This piece is one side of a triangular frame in a spraying drone, joining two corner castings and carrying the leads of one arm; 3,000 are needed a year, and our shop makes no carbon laminate. Measured from its middle, the castings grip it in 30.1 mm bores from 168.2 to 196.2 mm each way, an M3 screw from above locates it at 180.2 mm each way, and two 30 mm hub clamps hold it at 97 mm each way. Two 4 mm wires and a 2 mm lead enter at the middle, horizontally from the hub's side, through an 18 mm rubber bush, and run on inside to one end, while rotor thrust bends the piece in the vertical plane by up to 38 N m in pesticide mist.

A straight member with round seats and leads inside is a tube. With carbon ruled out, I take 6061-T6, 30 mm outside with a 1.5 mm wall, sawn to length, drilled in a jig and painted against the mist. Bending gives 38 N m / 912 mm³ = 42 MPa, which is low for this alloy.

The length is 392 mm, which leaves about 0.2 mm free at each casting's shoulder.

The 18 mm window is the one large hole, so its place matters. It goes through one wall only, on the side facing the hub. There it lies on the neutral axis and takes about 6% of the section's bending stiffness; on top it would take nearly half. Two 3.2 mm holes on top, 180.2 mm from the middle, clear the M3 locating screws.

The part in OpenSCAD (millimetres):

```openscad
// Strut, along x from one end at the origin: its middle is at x = 196, z is up and +y faces the hub.

$fn = 96;
eps = 0.1;

TUBE = 30;
TUBE_WALL = 1.5;
APEX_R = 260;
FORK_ANGLE = 30;
HALF_SIDE = APEX_R * cos(FORK_ANGLE);
STRUT_L = 392;
STRUT_WINDOW = 18;
FORK_PEG = 45;
PEG_HOLE = 3.2;

module tube(d, wall, length) {
    rotate([90, 0, 90])
        linear_extrude(length)
            difference() {
                circle(d = d);
                circle(d = d - 2 * wall);
            }
}

difference() {
    tube(TUBE, TUBE_WALL, STRUT_L);

    // peg holes, through the top wall
    for (s = [-1, 1])
        translate([STRUT_L / 2 + s * (HALF_SIDE - FORK_PEG), 0, 10])
            cylinder(d = PEG_HOLE, h = TUBE / 2 - 10 + eps);

    // window, through the wall that faces the hub
    translate([STRUT_L / 2, 6, 0])
        rotate([-90, 0, 0])
            cylinder(d = STRUT_WINDOW, h = TUBE / 2 - 6 + eps);
}
```
